- Closes the open end of a long chassis tube on a robot that works in water and cement slurry.
- The tube is 80 × 80 with a 5 mm wall and outside corners of 10 mm radius. It is structural steel.
- The deck's end face lies 4 mm beyond the tube's end, and the closure must not stand out past it.
- It carries no load beyond knocks from rubble.
- It must seal all round, since the tube can't be painted inside after welding.
- 120 a year.

A welded plate seals for good, where a push-in plug would let water creep past. Mild steel S235 welds readily to the tube and needs no more strength here.

The cap is 3 mm thick, so it stays 1 mm behind the deck's end face. It measures 78 × 78 mm, 1 mm smaller than the tube on every side. That step gives the weld a corner to lie in. Its corners have a 9 mm radius, which keeps the same step round the tube's 10 mm corners. It is laser-cut, and painted together with the chassis.

CAD program (build123d, mm):

```python
"""Runner cap."""

from build123d import *

LEG_TUBE = (80, 80, 5)
TUBE_CAP_T = 3


def outline(points, plane=Plane.XY, radius=0):
    with BuildSketch(plane) as sketch:
        Polygon(*points, align=None)
        if radius:
            fillet(sketch.vertices(), radius)
    return sketch.sketch


def flat(length, width, thickness, radius=0):
    """A rectangular plate on z = 0."""
    extrude(outline([(length / 2, width / 2), (-length / 2, width / 2), (-length / 2, -width / 2), (length / 2, -width / 2)], radius=radius), amount=thickness)


size = LEG_TUBE

with BuildPart() as part:
    flat(size[0] - 2, size[1] - 2, TUBE_CAP_T, 2 * size[2] - 1)

result = part.part
```
